In a small toy robot, each drive motor lies in an open cradle, and this piece holds it down. Datum: the motor's axis, midway between two screw bosses.

- The gearbox is 12 wide and 10 high, centred on the axis, from 4.8 inboard to 4.2 outboard. Its gears are open and must be covered from wires and fingers.
- The bosses are 5 across, at 10.2 to each side, with tops 0.2 below the axis. They take 2.2 x 6.5 tapping screws from above.
- Cradle walls beside the motor end at the same height.
- The body's side wall is 4.6 outboard at the height of the axis and leans inward by 1.5 degrees going up; the roof leaves 9 above the axis.
- When the robot is pressed in its toy test, the wheel levers the gearbox upward with up to 140 N, spread over its width.
- The mould opens straight. Yearly need: 40,000.

The gearbox has to be squeezed, not just enclosed, or it would rock each time the wheel is loaded. The tunnel is therefore exactly half the motor's height. The ears then stand 0.2 mm above the bosses, and the screws draw that gap shut.

It is an ABS moulding. The roof is 2.4 mm thick and spans 12.4 mm; 140 N spread across it gives 140 x 12.4 / 8 = 217 N mm, or about 18 MPa, which ABS bears. Two gussets on each 1.6 mm ear carry the pull from the screws into the hood.

The hood is 13.4 mm long and covers the gears from above. Half-round skirts, 2 mm deep, fit round the outer sides of the bosses with 0.1 mm of play and place the clamp before the screws go in. The tunnel's mouth is flared so that it finds the motor. The hood's ends lean 4 degrees, where the mould halves shut on each other.

The part in CadQuery (millimetres):

```python
"""Motor clamp. A hood over the open gears, with two gussets on each ear; the origin lies on the motor's axis, between the screws."""

import math

import cadquery as cq

DRAFT = 1
RIB_DRAFT = 0.6
SHUT_OFF = 4  # the draft where the halves of a mould shut on each other
RIB = 1.2
PLAY = 0.2  # between mouldings
ROOT_R = 0.5
LEAD_IN = 0.4  # the chamfer where one piece enters another
PLATE = 1.6
CLEAR_D = 2.4
BOSS_D = 5
MOTOR_W = 12
MOTOR_H = 10
HOOD_FROM_Y, CRADLE_TO_Y, CRADLE_WALL = 30, 43.4, 1.6
CLAMP_SCREW_X, CLAMP_SCREW_Y, CLAMP_EAR_D = 10.2, 39.4, 8
CLAMP_ROOF, CLAMP_SKIRT = 2.4, 2  # a skirt under each ear pilots on its boss
HOOD_L = CRADLE_TO_Y - HOOD_FROM_Y
SCREWS = [(-CLAMP_SCREW_X, 0), (CLAMP_SCREW_X, 0)]


def trapezoid(width, height, slope):
    """Corners of a trapezoid that stands on the x axis, its sides leaning in by slope degrees."""
    top = width / 2 - height * math.tan(math.radians(slope))
    return [(-width / 2, 0), (width / 2, 0), (top, height), (-top, height)]


def clamp_hood():
    height = MOTOR_H / 2 + CLAMP_ROOF
    y = (HOOD_FROM_Y + CRADLE_TO_Y) / 2 - CLAMP_SCREW_Y
    width = MOTOR_W + 2 * CRADLE_WALL + PLAY
    side = (
        cq.Workplane("YZ", origin=(0, y, 0))
        .polyline(trapezoid(HOOD_L, height, SHUT_OFF)).close()
        .extrude(width, both=True)
    )
    return (
        cq.Workplane("XZ")
        .polyline(trapezoid(width, height, DRAFT)).close()
        .extrude(HOOD_L, both=True)
        .faces(">Z").edges("|Y").fillet(PLATE)
        .intersect(side)
    )


ears = (
    cq.Workplane("XY")
    .slot2D(2 * CLAMP_SCREW_X + CLAMP_EAR_D, CLAMP_EAR_D)
    .pushPoints(SCREWS).circle(CLEAR_D / 2)
    .extrude(PLATE)
)

gusset_y = (CLAMP_EAR_D - RIB - 1) / 2
gusset_x = CLAMP_SCREW_X + RIB
slopes = (
    cq.Workplane("XZ")
    .polyline([(-gusset_x, PLATE), (gusset_x, PLATE), (0, PLATE + gusset_x)]).close()
    .extrude(CLAMP_EAR_D, both=True)
)
gussets = (
    cq.Workplane("XY", origin=(0, 0, PLATE))
    .pushPoints([(0, -gusset_y), (0, gusset_y)])
    .rect(2 * CLAMP_SCREW_X + RIB, RIB)
    .extrude(MOTOR_H / 2 - 1, taper=RIB_DRAFT)
    .intersect(slopes)
)

skirts = (
    cq.Workplane("XY")
    .pushPoints(SCREWS)
    .circle(CLAMP_EAR_D / 2)
    .circle(BOSS_D / 2 + 0.1)
    .extrude(-CLAMP_SKIRT)
    .faces("<Z").edges(cq.selectors.RadiusNthSelector(0)).chamfer(LEAD_IN)
    .cut(
        cq.Workplane("XY", origin=(0, 0, -CLAMP_SKIRT))
        .box(2 * CLAMP_SCREW_X, CLAMP_EAR_D, CLAMP_SKIRT, centered=(True, True, False))
    )
)

tunnel = (
    cq.Workplane("XZ")
    .polyline(trapezoid(MOTOR_W + 2 * PLAY, MOTOR_H / 2, DRAFT)).close()
    .extrude(HOOD_L, both=True)
    .faces(">Z").edges("|Y").fillet(ROOT_R)
)
tunnel_mouth = (
    cq.Workplane("XZ")
    .polyline(trapezoid(MOTOR_W + 2 * (PLAY + LEAD_IN), 2 * LEAD_IN, 45)).close()
    .extrude(HOOD_L, both=True)
)

result = (
    clamp_hood()
    .union(ears)
    .union(gussets)
    .union(skirts)
    .cut(tunnel)
    .cut(tunnel_mouth)
)
```
